An alternator core 79.9 mm across sits in a motor's rear shield and stands 0.4 mm above the surrounding ledge; this part has to hold it down and fix its angle. Four M3 studs on an 86 mm circle do the pulling, the shield's wall is at radius 49.3, and a coil carrier 73 mm across rises 2.7 mm from the core, with a notch 6.6 mm wide in its edge that reaches in to radius 34.7, in line with one of the studs. The angle must be adjustable by 3 degrees each way before the studs are tightened. Make 3,000 a year.

Everything asked lies in one plane, so a flat ring laser-cut from 2.5 mm S355 is enough, tumbled and zinc plated.

The 74 mm bore clears the coil carrier and leaves a 3 mm band on the core's rim. Because the core stands 0.4 mm proud, the studs press the ring onto the core before it can touch the ledge. The 96 mm outside leaves 1.3 mm to the shield's wall and 3.3 mm of metal outside the 3.4 mm stud holes.

A tongue 3 mm wide reaches in to radius 35 and enters the carrier's notch. It has 1.8 mm on each side, which is 2.8 degrees at the carrier's edge, radius 36.5. The stud holes' 0.2 mm of play at radius 43 lets the loose ring turn another 0.3, so the core can be adjusted by 3.1 degrees each way. At 2.5 mm thick, the tongue stays below the carrier's top.

The part in build123d (millimetres):

```python
"""Clamp ring."""

from build123d import *

CLEARANCE = {3: 3.4, 4: 4.5, 5: 5.5, 8: 9}
TONGUE_W = 3
TONGUE_R = 35
CLAMP_RING_D = 96
CLAMP_RING_BORE = 74
CLAMP_RING_T = 2.5
SPACER_CIRCLE = 86

with BuildPart() as ring:
    with BuildSketch():
        Circle(CLAMP_RING_D / 2)
        Circle(CLAMP_RING_BORE / 2, mode=Mode.SUBTRACT)
        with Locations((TONGUE_R, 0)):
            RectangleRounded(4, TONGUE_W, 0.5, align=(Align.MIN, Align.CENTER))
        with PolarLocations(SPACER_CIRCLE / 2, 4):
            Circle(CLEARANCE[3] / 2, mode=Mode.SUBTRACT)
    extrude(amount=CLAMP_RING_T)

result = ring.part
```
